This bracket holds a brake motor in front of a gearbox and lets us tension its belt. The origin is the motor's axis on the gearbox's end face.

- Motor: IEC 71 B5, 11 kg, flange 160 mm, spigot 110 × 3.5, four M8 bolts on a 130 mm circle, face 52 mm off the gearbox.
- Its pulley is 54 mm across and fills the space from 12 to 47 mm off the gearbox.
- The belt, 20 mm wide with its middle at 24.5 mm, runs to a larger pulley 120 mm left and 34 mm down. Its strands spread to about 60 mm. It pulls up to 350 N at starting.
- Round that pulley's shaft the gearbox has a flange 106 mm across, centred 120 mm left and 35 mm down, standing 5 mm proud.
- Four M8 holes in the gearbox, at ±42 mm across and ±65 mm up.

Fitting the endless belt takes 18 mm of slack. Coolant reaches the bracket. Yearly need: 300.

A foot plate, a hollow drum and a round flange make one sand casting in grey iron; turned from solid, most of the metal would go to chips.

The drum is 118 mm outside and 98 mm inside, so the pulley passes through it with the motor. A window 70 mm wide, from 13 to 39 mm off the gearbox, opens toward the other pulley and clears both belt strands. The 9 mm flange has a 110 mm recess, 4 deep, for the spigot, and four M8 threads.

The plate is 130 × 156 × 10 mm. Its four slots, 32 × 9 mm, let it slide 11.5 mm each way from the middle. Sliding in frees about 2 × 11.5 × cos 16° = 22 mm of belt, enough for the 18 mm.

At that position the plate's edge would strike the proud flange, so its back is relieved by a 108 mm circle, 5.5 mm deep.

CAD program (CadQuery, mm):

```python
"""Motor seat."""

import math
import cadquery as cq

CAM_X = -160
WORM_X = CAM_X - 98
WORM_Z = 56
BELT_CENTRES = 124.75
MOTOR_Z, MOTOR_Y = 90, -52
BELT_ANGLE = math.degrees(math.asin((MOTOR_Z - WORM_Z) / BELT_CENTRES))
MOTOR_X = WORM_X + BELT_CENTRES * math.cos(math.radians(BELT_ANGLE))
MOTOR_FLANGE = 160
MOTOR_CIRCLE = 130
MOTOR_SPIGOT = 110
MOTOR_BOLTS = range(30, 360, 90)
SEAT_PLATE, SEAT_T, SEAT_FLANGE_T, SEAT_BODY, SEAT_BORE, SEAT_BOLTS, SEAT_SLOT, SEAT_WINDOW = (130, 156), 10, 9, 118, 98, (84, 130), 32, (70, 13, 39)
SEAT_SLIDE, SEAT_RELIEF = (SEAT_SLOT - 9) / 2, (108, 5.5)
ECCENTRIC = 1  # the gearbox's proud flange is centred this far below the larger pulley's shaft

SEAT_SPOTS = [(i * SEAT_BOLTS[0] / 2, j * SEAT_BOLTS[1] / 2) for i in (-1, 1) for j in (-1, 1)]

# window for the belt
window = (
    cq.Workplane("XY")
    .box(MOTOR_FLANGE, SEAT_WINDOW[0], SEAT_WINDOW[2] - SEAT_WINDOW[1], centered=(False, True, False))
    .translate((0, 0, SEAT_WINDOW[1]))
    .rotate((0, 0, 0), (0, 0, 1), 180 + BELT_ANGLE)
)

seat_block = (
    cq.Workplane("XY")
    .box(*SEAT_PLATE, SEAT_T, centered=(True, True, False))
    .edges("|Z").fillet(4)
    .faces(">Z").workplane(origin=(0, 0, 0))
    .circle(SEAT_BODY / 2).extrude(-MOTOR_Y - SEAT_FLANGE_T - SEAT_T)
    .faces(">Z").workplane(origin=(0, 0, 0))
    .circle(MOTOR_FLANGE / 2).extrude(SEAT_FLANGE_T)
    .edges("%CIRCLE")
    .filter(lambda e: abs(e.radius() - SEAT_BODY / 2) < 0.01 and e.Center().z > 2 * SEAT_T)
    .fillet(4)
    .faces(">Z").workplane(origin=(0, 0, 0))
    .hole(SEAT_BORE)
    .cut(window)
)

MOTOR_HOLES = [
    (MOTOR_CIRCLE / 2 * math.cos(math.radians(a)), MOTOR_CIRCLE / 2 * math.sin(math.radians(a)))
    for a in MOTOR_BOLTS
]
SEAT_RELIEF_AT = (WORM_X - MOTOR_X + SEAT_SLIDE, WORM_Z - ECCENTRIC - MOTOR_Z)

# passes over the gearbox's proud flange when the seat is slid in
relief = cq.Workplane("XY").center(*SEAT_RELIEF_AT).circle(SEAT_RELIEF[0] / 2).extrude(SEAT_RELIEF[1])
slots = cq.Workplane("XY").pushPoints(SEAT_SPOTS).slot2D(SEAT_SLOT, 9).extrude(SEAT_T)

seat = (
    seat_block
    .cut(relief)
    .faces(">Z").workplane(origin=(0, 0, 0))
    .circle(MOTOR_SPIGOT / 2).cutBlind(-4)
    .faces(">Z").workplane(origin=(0, 0, 0))
    .pushPoints(MOTOR_HOLES).circle(8 / 2).cutBlind(-SEAT_T)
    .cut(slots)
)

result = seat
```
